The palm half of a prosthetic hand's cover protects the drives and gives the thumb a place to close into. The origin is on the wrist axis at the wrist flange; x points to the back, y to the little finger, z to the fingertips.

It meets the back cover on a plane through the origin that leans 4° toward the palm. Behind it lies the chassis, its palm face at x = -18.5, and at -17 above z = 56. Three 2.2 mm holes there are yours: (y, z) = (0, 63), (17.8, 60) and (14.5, 18.5), reached from the back.

The thumb swings about x = -16, y = -14, carrying a gear of 6.8 mm radius between z = 42 and 46. The thumb is 22 mm wide. The knuckles start near z = 84. Their four drives, 12 mm across, run down inside the hand about x = 0, as far as z = 50. The wrist's collar ends at z = 0 and stays still while the hand turns. Stay within 90 mm of width and 32 mm to the palm side.

A rubber pad is glued on later and should stay on when the cover comes off. Expect gripped objects, knocks and sweat. 300 a year.

The shell has a recess, a hollow and inner bosses that point different ways. A mould for that needs slides, which 300 a year do not repay, so it is printed in PA12, outside down, and painted gloss black.

The wall is 1.5 mm. Screws through the palm would have to pierce the glued pad. Instead three bosses, 6.4 mm across, reach back to the chassis with brass M2 inserts, and the screws come from behind.

On the thumb side the wall opens for the root to swing. Above it a hollow of 13.6 mm radius takes the closed thumb, which is 22 mm wide. A raised rim follows the edge of the opening. Behind the skin, a pocket of 7.1 mm radius clears the gear by 0.3 mm. Under a plain skin it would leave only 0.6 mm of wall at its upper end, z = 46.4, which is too thin for a printed skin that takes knocks. So the outside swells over the pocket by up to 0.9 mm, to a radius of 8.6 mm about the gear's axis, and 1.5 mm remains.

The top edge is rounded by 2 mm and notched for the knuckle drives. The seam keeps a 0.2 mm gap to the back cover. Three fine ribs lie above the hollow.

CAD program (FreeCAD, mm):

```python
"""Palm shell. Screwed from inside the hand, into brass inserts, so that it comes off with its pad on."""

import math
import FreeCAD as App
import Part
from FreeCAD import Vector

KNUCKLE_X = -9
FINGER_PITCH = 19
KNUCKLE_Z = (95.3, 96.8, 95.6, 93.6)  # index, middle, ring, little
FAN = 2  # between neighbouring fingers
SWING_AXIS = (-16, -14)
SWING_Z = 44  # level of the swing wheel
THUMB_Z = 33.7
THUMB_OFFSET = 12  # swing axis to bend axis
MODULE = 0.7
TEETH = 16
CENTRES = 9
WHEEL_D, WORM_D = MODULE * TEETH, 5.8
SHIFT = CENTRES - (WHEEL_D + WORM_D) / 2
WHEEL_TIP = WHEEL_D / 2 + SHIFT + MODULE
WHEEL_FACE = 4
MOTOR_D, MOTOR_LENGTH = 12, 33
MOTOR_FACE = 10.5  # wheel axis to the housing's rear face
MOTOR_SHOULDER = MOTOR_FACE + 0.2
HOUSING_HALF = 5.7
FOOT_UNDER = -5
ROOT_SEAT = SWING_Z - THUMB_Z - WHEEL_FACE / 2  # of the swing wheel
ROOT_TOP = ROOT_SEAT + WHEEL_FACE
PALM_ROWS = ((-2, -26, 26, 26, 2, 2), (6, -27, 25.3, 26.3, 2, 2), (15, -27.7, 23.3, 28.7, 2.2, 2.1), (27, -27, 20.3, 33, 2.5, 2.3),
             (42, -24.7, 16.5, 36.3, 3, 2.6), (60, -22, 12.8, 37.6, 3.8, 3.2), (75, -20.6, 10, 37.6, 4.8, 4.1), (92, -20, 8.2, 36.8, 5, 4.6))
SHELL_WALL, SHELL_START, SEAM_GAP = 1.5, 1.1, 0.2
SEAM_LEAN = 4  # the seam leans toward the palm
DECK_Z, DECK_LEAN, DECK_ROUND = 84.2, (-2, -5), 2  # the shells' top, and its tilt about x and y
OPENING = ((3, -2), (11, 43.5), 9)  # thumb recess: inner corner, bottom and top, radius
BEAD_R = 1.8
BEAD_LINE = ((48, -76), (38, -71), (28, -70), (18, -73), (11.5, -85), (8.8, -104), (8.5, -130), (8.8, -155), (12, -173), (20, -181), (30, -183), (42, -181))  # z, angle
SCOOP_R, SCOOP_LEAN = 13.6, 19
RIDGE_LINE, RIDGE_WIDTH, RIDGE_HEIGHT, RIDGE_PITCH, RIDGES = ((4.4, 68.4), (7.6, 68.8), (11.4, 65.4)), 0.8, 0.5, 1.9, 3  # fine ribs above the hollow, drawn in PAD_VIEW
CHASSIS_X = KNUCKLE_X + FOOT_UNDER
CHASSIS_T, CHASSIS_THIN, CHASSIS_STEP = 4.5, 3, 56
PALM_SCREWS, PALM_INSERT_D, PALM_INSERT = ((0, 63), (17.8, 60), (14.5, 18.5)), 3, 3
X, Y, Z = Vector(1, 0, 0), Vector(0, 1, 0), Vector(0, 0, 1)


def sin(a):
    return math.sin(math.radians(a))


def cos(a):
    return math.cos(math.radians(a))


def pos(x, y, z):
    return App.Placement(Vector(x, y, z), App.Rotation())


def bent(angle):
    return App.Placement(Vector(), App.Rotation(Y, -angle))


def placed(shape, placement):
    return shape.transformed(placement.toMatrix())


KNUCKLES = [App.Placement(Vector(KNUCKLE_X, (i - 1.5) * FINGER_PITCH, z), App.Rotation(X, (1.5 - i) * FAN)) for i, z in enumerate(KNUCKLE_Z)]
ROOT = App.Placement(Vector(*SWING_AXIS, THUMB_Z), App.Rotation(Z, -90))
THUMB_PIVOT = ROOT * pos(THUMB_OFFSET, 0, 0)
DECK = App.Placement(Vector(KNUCKLE_X, 0, DECK_Z), App.Rotation(X, DECK_LEAN[0]) * App.Rotation(Y, DECK_LEAN[1]))
SEAM = bent(SEAM_LEAN)
PAD_VIEW = App.Placement(Vector(), App.Rotation(Vector(1, -1, 0), Z, Vector(-1, -1, 0), "ZXY"))


def belt(*wheels):
    """The face inside a belt that runs anticlockwise round wheels (x, y, radius); it passes inside those of negative radius."""
    runs = []
    for (x0, y0, r0), (x1, y1, r1) in zip(wheels, wheels[1:] + wheels[:1]):
        way = math.atan2(y1 - y0, x1 - x0) - math.asin((r1 - r0) / math.hypot(x1 - x0, y1 - y0))
        out = Vector(math.sin(way), -math.cos(way), 0)
        runs.append((way, Vector(x0, y0, 0) + out * r0, Vector(x1, y1, 0) + out * r1))
    edges = []
    for (way, start, end), (next_way, onward, _), (x, y, r) in zip(runs, runs[1:] + runs[:1], wheels[1:] + wheels[:1]):
        edges.append(Part.makeLine(start, end))
        if r:
            middle = way + ((next_way - way) % math.copysign(2 * math.pi, r)) / 2
            edges.append(Part.Arc(end, Vector(x + r * math.sin(middle), y - r * math.cos(middle), 0), onward).toShape())
    return Part.Face(Part.Wire(edges))


def outline(*corners):
    """The face inside an anticlockwise polygon of corners (x, y) or (x, y, radius)."""
    wheels = []
    for a, b, c in zip(corners[-1:] + corners[:-1], corners, corners[1:] + corners[:1]):
        here, radius = Vector(b[0], b[1], 0), b[2] if len(b) > 2 else 0
        back, on = (Vector(a[0], a[1], 0) - here).normalize(), (Vector(c[0], c[1], 0) - here).normalize()
        centre = here + (back + on) * (radius / on.cross(back).Length)
        wheels.append((centre.x, centre.y, math.copysign(radius, on.cross(back).z)))
    return belt(*wheels)


def lathed(*corners):
    """An anticlockwise outline of (radius, z) turned about z."""
    return outline(*corners).rotated(Vector(), X, 90).revolve(Vector(), Z, 360)


def between(rows, z):
    """The row at z, on curves that pass through the given rows and never overshoot them."""
    rates = [[(v - u) / (b[0] - a[0]) for u, v in zip(a, b)] for a, b in zip(rows, rows[1:])]
    slopes = [rates[0], *([2 * p * q / (p + q) if p * q > 0 else 0 for p, q in zip(a, b)] for a, b in zip(rates, rates[1:])), rates[-1]]
    k = min(max(sum(r[0] <= z for r in rows) - 1, 0), len(rows) - 2)
    h = rows[k + 1][0] - rows[k][0]
    t = (z - rows[k][0]) / h
    return [(1 + 2 * t) * (1 - t) ** 2 * a + t * (1 - t) ** 2 * h * p + t * t * (3 - 2 * t) * b + t * t * (t - 1) * h * q
            for a, b, p, q in zip(rows[k], rows[k + 1], slopes[k], slopes[k + 1])]


def on_row(row, angle):
    """The point of a row's outline at this angle from +x."""
    z, x0, x1, half, n0, n1 = row
    n = n1 if cos(angle) > 0 else n0
    reach = (abs(cos(angle)) ** n + abs(sin(angle)) ** n) ** (-1 / n)
    return Vector((x0 + x1) / 2 + (x1 - x0) / 2 * reach * cos(angle), half * reach * sin(angle), z)


def body(rows, wall=0.0, count=10):
    """A smooth solid along z through rows, less a wall."""
    first, last = rows[0][0], rows[-1][0]
    rings = []
    for i in range(count):
        z = first + (last - first) * i / (count - 1)
        row, ahead = between(rows, z), between(rows, z + 0.1)
        thick = [wall * math.hypot(1, (ahead[k] - row[k]) / 0.1) for k in (1, 2, 3)]
        laid = (z, row[1] + thick[0], row[2] - thick[1], row[3] - thick[2], *row[4:])
        ring = Part.BSplineCurve()
        ring.interpolate(Points=[on_row(laid, 22.5 + 15 * k) for k in range(24)], PeriodicFlag=True, Parameters=[float(k) for k in range(25)])
        rings.append(Part.Wire(ring.toShape()))
    return Part.makeLoft(rings, True, False, False, 8)


def skin_point(z, angle):
    return on_row(between(PALM_ROWS, z), angle)


def skin_x(y, z, way):
    """Where the back (way 1) or the palm (-1) of the shell lies at y, z."""
    _, x0, x1, half, n0, n1 = between(PALM_ROWS, z)
    n = n1 if way > 0 else n0
    return (x0 + x1) / 2 + way * (x1 - x0) / 2 * (1 - abs(y / half) ** n) ** (1 / n)


def scoop(radius):
    """The hollow that the thumb closes into."""
    hollow = lathed((0, 0), (radius, 0), (radius, 19, 15), (radius - 6.5, 42), (0, 42))
    return placed(hollow, THUMB_PIVOT * bent(-SCOOP_LEAN) * pos(CENTRES - 0.3, 0, 0))


def bead():
    """The raised rim of the thumb's recess; it sinks into the shell at both ends."""
    curve = Part.BSplineCurve()
    curve.interpolate([skin_point(z, angle) for z, angle in BEAD_LINE])
    line, length = curve.toShape(), curve.length()
    rings = []
    for k in range(25):
        u = curve.parameterAtDistance(length * k / 24, curve.FirstParameter) if k else curve.FirstParameter
        at, along = line.valueAt(u), line.tangentAt(u)
        inward = Vector(-at.x, -at.y, 0).normalize()
        sunk = 0.2 + 2 * abs(k / 12 - 1) ** 8
        side = along.cross(inward)
        ring = Part.Wire(Part.makeCircle(BEAD_R))
        ring.Placement = App.Placement(at + inward * sunk, App.Rotation(side.cross(along), side, along, "ZXY"))
        rings.append(ring)
    return Part.makeLoft(rings, True, False, False, 8)


def under_deck(depth):
    return placed(Part.makeBox(120, 120, 120, Vector(-60, -60, -120 - depth)), DECK)


def shell():
    """Both shells as one: skin, deck, thumb recess and its bead."""
    (x, y), (low, high), radius = OPENING
    room = body(PALM_ROWS, SHELL_WALL).common(under_deck(SHELL_WALL)).cut(scoop(SCOOP_R + SHELL_WALL))
    recess = Part.makeBox(60, 60, high - low, Vector(x - 60, y - 60, low))
    recess = recess.makeFillet(radius, recess.Edges)

    skin = body(PALM_ROWS).common(under_deck(0))
    deck = max(skin.Faces, key=lambda f: f.CenterOfMass.z)
    skin = skin.makeFillet(DECK_ROUND, deck.Edges)
    skin = skin.fuse(bead())
    swell, top = WHEEL_TIP + 0.3 + SHELL_WALL, ROOT_TOP + 0.4 + SHELL_WALL
    skin = skin.fuse(placed(lathed((0, ROOT_SEAT), (swell, ROOT_SEAT), (swell, top, SHELL_WALL), (0, top)), ROOT))  # keeps a full wall over the swing wheel's pocket
    skin = skin.cut(Part.makeBox(80, 80, 10, Vector(-40, -40, SHELL_START - 10)))
    for hollow in (scoop(SCOOP_R), room, recess):
        skin = skin.cut(hollow)

    half, r = HOUSING_HALF + 0.3, MOTOR_D / 2 + 0.3
    notch = belt((FOOT_UNDER - CHASSIS_THIN + 0.7, 1 - half, 1), (CENTRES, 0, r), (FOOT_UNDER - CHASSIS_THIN + 0.7, half - 1, 1))
    notch = notch.translated(Vector(0, 0, -16)).extrude(Vector(0, 0, 11))
    for k in KNUCKLES:
        skin = skin.cut(placed(notch, k))
    motor = Part.makeCylinder(r, 10, Vector(CENTRES, 0, -MOTOR_SHOULDER - MOTOR_LENGTH - 0.3))
    return skin.cut(placed(motor, KNUCKLES[0]))  # the index motor passes close behind the hollow


def chassis_face(z):
    """The x of the chassis's palm side."""
    return CHASSIS_X - (CHASSIS_T if z < CHASSIS_STEP else CHASSIS_THIN)


def slot_arc(points, width):
    """The face of a round-ended slot along a clockwise arc through three points."""
    centre = Part.Circle(*points).Center
    arms = [p - centre for p in points]
    share = width / 2 / arms[0].Length
    outer = [centre + a * (1 + share) for a in arms]
    inner = [centre + a * (1 - share) for a in arms]
    first, last = points[0] - arms[0].cross(Z) * share, points[2] + arms[2].cross(Z) * share
    arcs = (outer, (outer[2], last, inner[2]), inner[::-1], (inner[0], first, outer[0]))
    return Part.Face(Part.Wire([Part.Arc(*arc).toShape() for arc in arcs]))


PALM_BOSSES = [Vector(chassis_face(z), y, z) for y, z in PALM_SCREWS]

ridge = slot_arc([Vector(x, y, 28) for x, y in RIDGE_LINE], RIDGE_WIDTH).extrude(Vector(0, 0, 15))
ridges = ridge.fuse([ridge.translated(Vector(0, k * RIDGE_PITCH, 0)) for k in range(1, RIDGES)]).removeSplitter()
ridges = placed(ridges, PAD_VIEW)
ridges = ridges.common(body(PALM_ROWS, -RIDGE_HEIGHT)).cut(body(PALM_ROWS, SHELL_WALL / 2))

palm_side = placed(Part.makeBox(200, 400, 400, Vector(-200 - SEAM_GAP / 2, -200, -200)), SEAM)
part = shell().common(palm_side)
part = part.fuse(ridges)
pocket = Part.makeCylinder(WHEEL_TIP + 0.3, WHEEL_FACE + 1, Vector(0, 0, ROOT_TOP + 0.4 - WHEEL_FACE - 1))
part = part.cut(placed(pocket, ROOT))  # the swing wheel turns close behind the skin
for (y, z), boss, depth in zip(PALM_SCREWS, PALM_BOSSES, (0.6, 0.6, 1.2)):
    part = part.fuse(Part.makeCylinder(3.2, chassis_face(z) - skin_x(y + 2, z, -1) - 0.7, boss, -X))
    part = part.cut(Part.makeCylinder(PALM_INSERT_D / 2, PALM_INSERT + depth, boss, -X))

result = part.removeSplitter()
Part.show(result)
```
